Air valves, hoses and a small circuit board sit in an open tray on the back of a hand-guided lifting tool, and this lid closes it. The tray measures 204 × 124 mm outside and its rim stands 48 mm above its floor's outer face; hoses rise to 68 mm above that face. In each short side the tray has two M4 threads, 50 mm above and below the middle and 7 mm below the rim. An emergency vent button, 30 mm below the middle on the centre line and with its top 31 mm above the floor's outer face, must be reachable with a pen while the lid is on. The air is dusty, not wet. 25 lids are needed a year.

The lid keeps out knocks and most of the dust and carries no load, so folded sheet suits it. I laser-cut 1.5 mm aluminium 5052, which folds without cracking at an inside radius of one thickness, bend up four sides and powder coat it.

Outside it is 207.6 × 128 mm, so it slips over the tray with 0.3 mm a side one way and 0.5 mm the other. It is 46 mm deep and laps the rim by 14 mm. That puts its inner face 78.5 mm above the outer face of the tray's floor, about 10 mm above the highest hose.

The screw holes sit in the middle of the lap. They are 5 mm for M4, which takes up the error of the folds. A 12 mm hole faces the vent button. The button lies 49 mm behind the lid's outer face, and ordinary pens are 8 to 11 mm thick that far from the tip, so most would jam in an 8 mm hole before they reached it. The hole stays open, and lets in a little dust. The sides stop 3 mm short of each corner, so the folds never meet. That leaves a slot 2 mm wide at each corner, about 30 mm long above the tray's rim. Dry air would allow it, but dust would get in, so a bead of silicone closes the four slots after coating. The model leaves the bead out.

The model, in CadQuery:

```python
"""Valve lid. The origin is the middle of its outer face; z points into the tray, against the brief's heights, and y points up on the tool."""

import cadquery as cq

CYL_L = 89
CYL_PORTS = (8, CYL_L - 8)
Z_YOKE = 633
Z_CYL = Z_YOKE - CYL_L
SHEET_T = 1.5
VALVE_BOX = (204, 124)
VALVE_LID_DEEP = 46
VALVE_LAP = 14
Z_VALVES = 582
VALVE_LID = (VALVE_BOX[0] + 2 * SHEET_T + 0.6, VALVE_BOX[1] + 2 * SHEET_T + 1)
VALVE_LID_SCREW_AT = 50


def channel(width, depth, plane):
    """Sheet folded to a U, with an inside radius of one thickness."""
    x, t = width / 2, SHEET_T
    return (
        cq.Workplane(plane)
        .moveTo(-x, depth)
        .lineTo(-x, 2 * t)
        .tangentArcPoint((2 * t, -2 * t))
        .lineTo(x - 2 * t, 0)
        .tangentArcPoint((2 * t, 2 * t))
        .lineTo(x, depth)
        .lineTo(x - t, depth)
        .lineTo(x - t, 2 * t)
        .tangentArcPoint((-t, -t))
        .lineTo(-x + 2 * t, t)
        .tangentArcPoint((-t, t))
        .lineTo(-x + t, depth)
        .close()
    )


LID_SIDE_HOLES = [(y, VALVE_LID_DEEP - VALVE_LAP / 2) for y in (-VALVE_LID_SCREW_AT, VALVE_LID_SCREW_AT)]
VENT_HOLE = (0, Z_CYL + CYL_PORTS[0] - Z_VALVES)  # a pen through it presses the emergency vent button, 49 behind the outer face, and frees the tool's jaws without power

# silicone closes the slots at its corners after coating
lid = (
    channel(VALVE_LID[0], VALVE_LID_DEEP, "XZ")
    .extrude(VALVE_LID[1] / 2 - 2 * SHEET_T, both=True)
    .union(channel(VALVE_LID[1], VALVE_LID_DEEP, "YZ").extrude(VALVE_LID[0] / 2 - 2 * SHEET_T, both=True))
    .cut(cq.Workplane("YZ").pushPoints(LID_SIDE_HOLES).circle(5 / 2).extrude(VALVE_LID[0] / 2 + 1, both=True))
    .cut(cq.Workplane("XY").pushPoints([VENT_HOLE]).circle(12 / 2).extrude(2 * SHEET_T, both=True))
)

result = lid
```
